Purpose: to fix the elbow spindle of a folding crane in the end of its inner arm. Heights are from the arm's top face.
- Arm: steel box section, 120 × 120 mm with 5 mm walls; the spindle stands upright on its centre line. Welding to it is possible.
- Spindle: its flange, 132 mm across, seats at +20 mm. Below it a 50 mm spigot goes down 18 mm. Six M10 screws on a 96 mm circle reach 18 mm below the seat.
- An 8 mm supply cable passes up the axis, twisting as the arm swings. It enters from below through a bush with an M16 × 1.5 thread, 8 mm long.
- Load in the proof test: 1.33 kN m of tilting, in any direction, and 1.6 kN down.
- Quantity: 120 a year.

A flange welded only to the arm's top wall would bend that 5 mm wall. So the boss goes right through the section and is welded at both walls, which share the moment as a pair of forces: 1.33 / 0.12 = 11 kN each. It is turned from S355 bar, which welds well to the arm.

The body is 80 mm across and stands 4 mm out below, for the weld. The head is 120 mm across and 20 mm thick. That sets the spindle's height and gives the M10 screws 18 mm of thread. Their holes lie 3 mm outside the body, so they stay in the head.

A 50 mm bore takes the spigot and runs on down, which leaves the cable free room to twist and 15 mm of wall. It stops at a 12 mm floor, threaded M16 × 1.5 for the bush.

CAD program (CadQuery, mm):

```python
"""Elbow boss."""

import cadquery as cq

JOURNAL_D = 50
SPINDLE_BOLTS = 6
SPINDLE_PCD = 96
INNER_W = 120
BOSS_D, BOSS_HEAD_D, BOSS_HEAD_T, BOSS_PROUD, BOSS_FLOOR = 80, 120, 20, 4, 12

BOSS_L = INNER_W + BOSS_PROUD

floor = BOSS_FLOOR - BOSS_L
spigot = cq.Workplane("XY").circle(BOSS_D / 2).extrude(-BOSS_L).faces("<Z").edges().chamfer(1)
boss = (
    cq.Workplane("XY")
    .circle(BOSS_HEAD_D / 2)
    .extrude(BOSS_HEAD_T)
    .edges("%CIRCLE")
    .chamfer(1)
    .union(spigot)
)
boss = (
    boss.cut(cq.Workplane("XY", origin=(0, 0, floor)).circle(JOURNAL_D / 2).extrude(BOSS_HEAD_T - floor))
    .faces(">Z")
    .edges(cq.selectors.RadiusNthSelector(0))
    .chamfer(1)
)
boss = (
    boss.copyWorkplane(cq.Workplane("XY", origin=(0, 0, BOSS_HEAD_T)))
    .hole(16)  # M16 x 1.5 for the guide bush
    .copyWorkplane(cq.Workplane("XY", origin=(0, 0, BOSS_HEAD_T)))
    .polarArray(SPINDLE_PCD / 2, 0, 360, SPINDLE_BOLTS)
    .hole(10)
)

result = boss
```
